The aileron servo lies in a pocket in the left wing's underside, and this lid closes it. The servo is taped to the lid's flat inner face and comes out with it.

Datum in mm: x aft and z up from the leading edge, y outboard from the centreline. The opening is an octagon, 37.4 along x and 59.4 along y, centred at x 66, y 580.5, with ends running in at 45 degrees to a short flat. The seat is at z −3.1. The outside must follow the wing's underside, only about 2 below that. Two 2.2 tapping screws enter at x 66, y 556 and 605.

The servo's arm, 2 thick and 17 long, turns about x 71.5, z 2.9 in the plane y 590.5 to 592.5 and points down through the lid. It swings 28 degrees forward and 22 aft, with a ball link 5 wide on its outboard side. Servo force is 14 N at most. 60 a year.

At 2 mm thick, with screws that are undone for service, the lid needs a tough plastic: PETG. It prints on its flat inner face in fine layers, so the servo gets a true seat. The curved outside slopes by only about 1 degree, so even fine layers leave wide steps on it, each one layer high, which are sanded off.

The outside is cut from the wing's own profile, so it lies flush. The outline is 37 × 59 mm, which leaves 0.2 mm at the sides and ends and 0.14 mm along the 45-degree edges. The screw heads are sunk until 1 mm of plastic remains under them. The pocket takes the 14 N sideways. But the force acts 17 mm below the servo's axis, and its 0.24 N m tips the servo between the pocket's roof and the lid. Over the 23 mm long case that is 10.4 N on one end of the lid, which levers about its far edge and pulls 10.4 × 30 / 18.5 = 17 N on the two screws together. Lid and screws hold that easily: even if one screw took it all, its 5.5 mm of thread in the wing's foamed PLA would load that by 17 / (π × 2.2 × 5.5) = 0.45 N/mm², and it bears several.

The arm passes through a slot 3.2 mm wide and 26.5 long, 0.6 mm clear on each side. At full forward throw the ball link rises towards the lid, and the front 8 mm of the slot is widened outboard by 4.4 mm to take it. But the link doesn't come that high: its centre is then 17 × cos 28° = 15 mm below the shaft, at z −12.1, and the top of its 7.4 mm eye is at z −8.4, still 3 mm below the lid's outside. The widening only lets in dirt and rain, and should be left out before the lid is made.

CAD program (build123d, mm):

```python
"""Wing servo cover left.

Here x runs forward from the leading edge, so the brief's x values are negative; y and z are as in the brief.
"""

import math
from functools import cache
from build123d import *

CUT, COMMON = Mode.SUBTRACT, Mode.INTERSECT
UP = (Align.CENTER, Align.CENTER, Align.MIN)
HALF_SPAN = 1010.5
ROOT_CHORD, TIP_CHORD = 220, 145
THICKNESS, CAMBER, CAMBER_AT = 0.12, 0.04, 0.4  # NACA 4412
ROOT_INCIDENCE, TIP_INCIDENCE = 2.8, 0.2
TRAILING_EDGE = 1
AILERON_Y = 527
OUTER_Y = 738
HINGE_X, HINGE_Z = -118, 2.9
SERVO_T = 12
SHAFT_OFFSET = 5.5
ARM_T = 2
ARM_AT = 5.5
LINK_L = 46.5
BALL_W = 5
AILERON_SERVO_Y = 585
COVER_W, COVER_L, COVER_SHIFT, COVER_FLAT, COVER_SCREW_IN = 37, 59, -4.5, 8, 5
COVER_SEAT = 1


def block(x, y, z, mode=Mode.ADD):
    """A block between two values on each axis."""
    with Locations((sum(x) / 2, sum(y) / 2, sum(z) / 2)):
        Box(abs(x[1] - x[0]), abs(y[1] - y[0]), abs(z[1] - z[0]), mode=mode)


def cone(a, b, d_a, d_b=None, mode=Mode.ADD):
    """A cylinder from point a to point b, or a cone if it has two diameters."""
    a, b = Vector(a), Vector(b)
    with Locations(Plane(a, z_dir=b - a)):
        if d_b is None:
            Cylinder(d_a / 2, (b - a).length, align=UP, mode=mode)
        else:
            Cone(d_a / 2, d_b / 2, (b - a).length, align=UP, mode=mode)


def outline(points, plane):
    with BuildSketch(plane) as sketch:
        Polygon(*points, align=None)
    return sketch.sketch


def prism(points, z, mode=Mode.ADD):
    """An outline in plan, between two heights."""
    extrude(outline(points, Plane.XY.offset(z[0])), z[1] - z[0], dir=(0, 0, 1), mode=mode)


def octagon(x, y, width, length, flat=COVER_FLAT):
    """A cover's outline: its ends run in at 45 degrees, so that the opening prints upright."""
    shoulder = length / 2 - (width - flat) / 2
    half = [(flat / 2, -length / 2), (width / 2, -shoulder), (width / 2, shoulder), (flat / 2, length / 2)]
    return [(x + u, y + v) for u, v in half + [(-u, -v) for u, v in half]]


def wing_station(y, thickness=THICKNESS):
    share = y / HALF_SPAN
    return (y, 0, ROOT_CHORD + (TIP_CHORD - ROOT_CHORD) * share, thickness, CAMBER, ROOT_INCIDENCE + (TIP_INCIDENCE - ROOT_INCIDENCE) * share, 0)


def foil_point(station, t):
    """The NACA four-digit outline: t is the root of the share of the chord, negative on the underside."""
    y, lead, chord, thickness, camber, incidence, rise = station
    u = t * t
    half = 5 * thickness * chord * (0.2969 * abs(t) - 0.126 * u - 0.3516 * u**2 + 0.2843 * u**3 - 0.1036 * u**4) + TRAILING_EDGE * u / 2
    mean = camber * chord * (1 - ((u - CAMBER_AT) / (CAMBER_AT if u < CAMBER_AT else 1 - CAMBER_AT)) ** 2)
    return Vector(lead - u * chord, y, rise + mean - u * chord * math.tan(math.radians(incidence)) + math.copysign(half, t))


def foil_sides(station, wall, start, steps):
    """Top and underside from start to the trailing edge, or the inside of a skin of that wall."""
    end = 1
    while wall and (foil_point(station, end) - foil_point(station, -end)).Z < 2 * wall + TRAILING_EDGE:
        end -= 0.0005

    def inset(t):
        way = (foil_point(station, t + 1e-5) - foil_point(station, t - 1e-5)).normalized()
        return foil_point(station, t) + Vector(-way.Z, 0, way.X) * wall

    sides = []
    for side in (1, -1):
        step = side * (end - start) / steps
        places = [side * start + k * step for k in range(steps + 1)]
        ways = [(inset(t + 1e-3) - inset(t - 1e-3)) * (step / 2e-3) for t in (places[0], places[-1])]
        sides.append(Edge.make_spline([inset(t) for t in places], ways, parameters=list(range(steps + 1)), scale=False))
    return sides


def foil(station, wall=0):
    top, under = foil_sides(station, wall, 0, 8)
    return Wire([top, Edge.make_line(top @ 1, under @ 1), under])


def panel(station, y0, y1, wall=0):
    return Solid.make_loft([foil(station(y), wall) for y in (y0, y1)], ruled=True)


def servo_x(hinge):
    return hinge[0] + LINK_L + SHAFT_OFFSET


def cover_outline(hinge, y, grow=0):
    return octagon(servo_x(hinge), y + COVER_SHIFT, COVER_W + 2 * grow, COVER_L + 2 * grow)


def cover_screws(x, y, length):
    return [(x, y + way * (length / 2 - COVER_SCREW_IN)) for way in (1, -1)]


def cover_holes(screws, seat):
    for x, y in screws:
        cone((x, y, seat + 1), (x, y, seat - 9), 2.5, mode=CUT)
        cone((x, y, seat - COVER_SEAT), (x, y, seat - 9), 4.8, mode=CUT)


def servo_cover(skin, hinge, y):
    seat, shaft = hinge[1] - SERVO_T / 2, hinge[0] + LINK_L
    with BuildPart() as cover:
        add(skin)
        prism(cover_outline(hinge, y), (-30, seat), COMMON)
        block((shaft - 10.5, shaft + 16), (y + ARM_AT - 0.6, y + ARM_AT + ARM_T + 0.6), (-30, 30), CUT)
        block((shaft + 8, shaft + 16), (y + ARM_AT, y + ARM_AT + ARM_T + BALL_W), (-30, 30), CUT)  # widens the slot's front end outboard; the ball link stays below it
        cover_holes(cover_screws(servo_x(hinge), y + COVER_SHIFT, COVER_L), seat)
    return cover.part


AILERON_HINGE = (HINGE_X, HINGE_Z)


@cache
def make_wing_servo_cover_left():
    return servo_cover(panel(wing_station, AILERON_Y, OUTER_Y), AILERON_HINGE, AILERON_SERVO_Y)


result = make_wing_servo_cover_left()
```
